A loose frame lies on a robot's deck and holds open a waste bag that hangs in a well. Three of its sides are a plastic hoop, bent to a U; the fourth side is missing. Design that side.

- Hoop: ABS, 25.4 mm high and 10 mm thick. The inner faces of its two arms are 133 mm apart, and the arms end flush with the new side's outer face.
- Deck: flat. The well's edge lies 18 mm inside that outer face.
- A rubber pad, 18 mm high, will be glued to the outer face.
- The frame is lifted out by hand with a force of about 2.5 N, several times a day.
- The bag is folded over the frame, so no sharp top edge may stand above the hoop.
- Wiped with 70% ethanol.
- 150 a year.

Stock angle answers this with one saw cut at each end. A 25.4 x 25.4 x 3.18 mm angle in 6063-T6 matches the hoop's height exactly, so nothing stands above it.

The upright leg closes the frame and gives the pad a flat face. The other leg lies on the deck and points inwards. It rests on the 18 mm up to the well and reaches 7.4 mm beyond, and it keeps the bar from tipping.

The length is 132.2 mm, which leaves 0.8 mm in all between the arms for glue. The L-shaped ends give the glue more area than a flat strip would, and 2.5 N is a light load for it.

Powder coating matches the bar to the white hoop.

The part in CadQuery (millimetres):

```python
"""Waste bar. z = 0 is the top of the deck and x = 0 the middle of the well; the outer face lies at x = 146 and looks toward +x."""

import cadquery as cq

HOOP_X, HOOP_Y, HOOP_T, HOOP_H = (-131, 146), (52, 205), 10, 25.4

x = HOOP_X[1]
t = 3.18
span = (HOOP_Y[0] + HOOP_T, HOOP_Y[1] - HOOP_T - 0.8)

result = (
    cq.Workplane("XZ", origin=(0, span[0], 0))
    .polyline([
        (x - HOOP_H, 0),
        (x, 0),
        (x, HOOP_H),
        (x - t, HOOP_H),
        (x - t, t),
        (x - HOOP_H, t),
    ])
    .close()
    .extrude(span[0] - span[1])
)
```
